This cover closes the back of a robotic lawn mower between the rear deck and the tail bumper; positions are behind the rear axle, sideways, and up from the ground. It is held at (79, ±112) between posts that end at 150 mm height and 7.4 mm bosses of the deck that come down to 152.5 mm, the deck's rim above it falls from 162 mm at 100 behind to 138 mm at 145 behind, and the bumper, about 0.2 kg with 9 N of push from the charging contacts, hangs from it with its top at 99 mm and 2.8 mm pilot holes at (102, ±103). It must clear wheels of 90 mm radius about the axle at 90 mm height, from 121 mm outward, a charging plug that reaches 127 mm behind at 116 mm height, and the dock's tower at 164 mm; it stands in sun and rain, and 50,000 are made a year.

It is a light outdoor closing piece, so a 3 mm ASA shell does, injection moulded, 290 mm wide. Its back stands 145 mm behind the axle, which leaves room for the plug inside and 19 mm to the tower.

The top follows the deck's rim 1 mm below it, so the seam is even. The sides are cut away along two straight lines that keep almost 8 mm from the wheels, and the front is open toward the housing.

Two cups have floors 2.5 mm thick, exactly the space between posts and deck bosses. The deck's own screws clamp them, and the cover needs none there.

Two more wells have 2 mm floors on the bumper's top. Screws go down through them into the bumper, hidden once the deck is on. A shallow raised pad marks the middle of the back.

The model, in CadQuery:

```python
"""Tail cover."""

import math
import cadquery as cq

SIDES = (-1, 1)
WALL = 3  # housings
TRIM = 2.5  # small mouldings
DRAFT = 1  # degrees
CORNER_R = WALL / 2
ROOT_R = 0.8
FAR = 450  # reach of a cut that runs right through
ST35 = (7.4, 2.8, 4)
TOWER_Y = 112
REAR_TOWER = (79, 150)
REAR_CROWN = (-44, 204.5, 370)
TAIL_LEVELS = [(103, 147, 109), (121, 146.6, 103), (139, 144.5, 101), (180, 128, 80)]  # (z, x at the middle, x at the ends)
TAIL_Y, TAIL_DOWN, TAIL_WELL = 145, 13.5, (102.2, 103)
TAIL_PAD = (70, 105, 132)  # raised on its back: width, foot, top
BUMPER_Z = (53, 74, 99)


def tan(degrees):
    return math.tan(math.radians(degrees))


def pairs(places):
    """Each (x, y) on both sides of the middle."""
    return [(x, side * y) for x, y in places for side in SIDES]


def whole(half):
    """A symmetric plan from the corners of one half."""
    return half + [(x, -y, r) for x, y, r in reversed(half) if y]


def oblong(x0, x1, y0, y1, r=0):
    return [(x0, y0, r), (x1, y0, r), (x1, y1, r), (x0, y1, r)]


def outline(corners, z=0, inset=0):
    """A closed wire through corners (x, y, radius), counterclockwise, at height z, set in by inset."""
    points, bends = [cq.Vector(x, y, z) for x, y, _ in corners], []
    for k, point in enumerate(points):
        u = (point - points[k - 1]).normalized()
        v = (points[(k + 1) % len(points)] - point).normalized()
        turn = u.getAngle(v)
        corner = point + cq.Vector(0, 0, 1).cross(u + v) * (inset / (1 + u.dot(v)))
        r = max(corners[k][2] - inset, 0.4) if corners[k][2] else 0
        reach = r * math.tan(turn / 2)
        middle = corner + (v - u).normalized() * (r / math.cos(turn / 2) - r) if r else None
        bends.append((corner - u * reach, middle, corner + v * reach))
    edges = []
    for (start, middle, end), following in zip(bends, bends[1:] + bends[:1]):
        if middle is not None:
            edges.append(cq.Edge.makeThreePointArc(start, middle, end))
        edges.append(cq.Edge.makeLine(end, following[0]))
    return cq.Wire.assembleEdges(edges)


def stack(*levels):
    """A ruled loft through levels (corners, z, inset)."""
    return cq.Workplane(obj=cq.Solid.makeLoft([outline(*level) for level in levels], True))


def block(corners, z0, z1, draft=DRAFT):
    """An extrusion that has its size at z0 and narrows toward z1."""
    return stack((corners, z0, 0), (corners, z1, (z1 - z0) * tan(draft)))


def peg(d, z0, z1, at):
    """A round extrusion that has its diameter at z0 and widens toward z1."""
    height = z1 - z0
    return cq.Workplane(obj=cq.Solid.makeCone(d / 2, d / 2 + height * tan(DRAFT), height, cq.Vector(*at, z0)))


def crown(down):
    """All that lies under the cover's curved top, lowered by down."""
    x, top, radius = REAR_CROWN
    return cq.Workplane("XZ", origin=(x, 0, top - radius)).circle(radius - down).extrude(FAR, both=True)


def screw_cups(body, places, seat, boss, hole, wall=TRIM):
    """Feature: cups that hang from the cover's top, and take another piece's bosses at the height seat."""
    for at in places:
        body = body.union(peg(boss + 1 + 2 * wall, seat - wall, seat + 70, at).intersect(crown(TAIL_DOWN + 1)))
    for at in places:
        body = body.cut(peg(boss + 1, seat, seat + 75, at))
        body = body.cut(cq.Workplane(origin=(*at, seat - 2 * wall)).circle(hole / 2).extrude(2 * wall + 1))
    return body


def tail_body(inset=0):
    levels = []
    for z, middle, end in TAIL_LEVELS:
        y = TAIL_Y - (z - 103) * tan(1.5)
        half = [(middle, 0, 250), (0.72 * middle + 0.28 * end, 80, 70), (end, y, 4 + inset), (40, y, 4 + inset)]
        levels.append((whole(half), z, inset))
    if inset:
        levels[0] = (levels[0][0], levels[0][1] - 1, inset)
    return stack(*levels).intersect(crown(TAIL_DOWN + inset))


def tail_cuts():
    """Room for the wheels and for the chassis lid."""
    arch = [(99, 90), (92, 135), (80, 185), (0, 185), (0, 90)]
    wheels = [cq.Workplane("XZ", origin=(0, side * 121, 0)).polyline(arch).close().extrude(-side * FAR) for side in SIDES]
    return wheels + [block(oblong(0, 71, -125, 125), 90, 190), block(oblong(40, 119, -94, 94, 18), 90, 190)]


cover = tail_body()

(width, foot, top), back = TAIL_PAD, TAIL_LEVELS[0][1]
pad = (
    block(whole([(back, 0, 250), (back - 12.6, 80, 70), (120, 100, 4)]), foot, top)
    .intersect(block(oblong(130, 160, -width / 2, width / 2), foot, top + 1, draft=5))
    .cut(tail_body(1))
)
cover = cover.union(pad)

cover = cover.cut(tail_body(WALL).faces("%CYLINDER").edges().fillet(CORNER_R))

cover = screw_cups(cover, pairs([(REAR_TOWER[0], TOWER_Y)]), REAR_TOWER[1] + TRIM, ST35[0], ST35[2])
cover = screw_cups(cover, pairs([TAIL_WELL]), BUMPER_Z[2] + 2, 6.6, ST35[2], 2)
cover = (
    cover.edges()
    .filter(
        lambda edge: edge.IsClosed()
        and edge.Length() > math.pi * (ST35[0] + 2 * TRIM)
        and edge.Center().z > REAR_TOWER[1] + 1
    )
    .fillet(ROOT_R)  # roots of the cups
)

for cut in tail_cuts():
    cover = cover.cut(cut)

result = cover
```
